The rod of a caulking gun needs a foot that pushes the cartridge's piston with up to 1,200 N. The piston is hollow, 62 mm across inside, and the rod can sag by 2 mm before it enters.

The rod is 8 mm thick and ends in a shoulder, our datum, with an M6 stud 10 mm long ahead of it. A lock nut, 10 mm across flats and up to 7 mm high, clamps this part against the shoulder. Neither nut nor stud may dig into the piston.

When the rod is drawn right back, the part must fit in the 11.5 mm between the barrel's back and the tail of the longest cartridge. It meets wet sealant and rain. We make 200,000 guns a year, with one each.

A flat plate would push with the nut, not with its face. So the disc is dished: its centre sits against the rod's shoulder, and its rim stands forward. The dish is 8 mm deep in 2 mm sheet, so the rim's face is 10 mm ahead of the shoulder. The nut ends at 9 mm at most and the stud at 10 mm, so neither stands proud. The whole disc is 10 mm deep and fits the 11.5 mm gap.

At 55 mm across, it has 3.5 mm of room all round in the piston. A sag of 2 mm still lets it in.

The material is S355 sheet, drawn, trimmed and pierced. The dish's wall slopes at about 43 degrees, with 4 mm inside bends, which draws easily and leaves a flat seat for the nut. The hole is 6.2 mm, for the stud. Zinc plating keeps rust off.

The model, in CadQuery:

```python
"""Thrust disc."""

from math import atan2, tan
import cadquery as cq

RUN_OUT = 15  # how far a press form runs on past the trimmed edge
DISC_HOLE = 6.2
DISC_D = 55  # enters the quart cartridge's piston, 62 across
DISC_T, DISH_DEPTH, DISH_SEAT_R, DISH_RIM_R, DISH_BEND = 2, 8, 9, 17.5, 4


def disc_form(inset):
    shift = inset * tan(atan2(DISH_DEPTH, DISH_RIM_R - DISH_SEAT_R) / 2)
    rim, floor = DISC_D / 2 + RUN_OUT, -DISH_DEPTH - RUN_OUT
    seat_bend = (-inset, DISH_SEAT_R - shift, 0)
    rim_bend = (-DISH_DEPTH - inset, DISH_RIM_R - shift, 0)
    half = (
        cq.Sketch()
        .polygon([(-inset, 0), seat_bend[:2], rim_bend[:2], (-DISH_DEPTH - inset, rim), (floor, rim), (floor, 0), (-inset, 0)])
        .vertices(cq.selectors.NearestToPointSelector(seat_bend))
        .fillet(DISH_BEND + DISC_T - inset)
        .reset()
        .vertices(cq.selectors.NearestToPointSelector(rim_bend))
        .fillet(DISH_BEND + inset)
        .reset()
    )
    return cq.Workplane("XY").placeSketch(half).revolve(360, (0, 0, 0), (1, 0, 0))


blank = cq.Workplane("YZ").circle(DISC_D / 2).circle(DISC_HOLE / 2).extrude(-RUN_OUT)
disc = disc_form(0).cut(disc_form(DISC_T)).intersect(blank)

result = disc
```
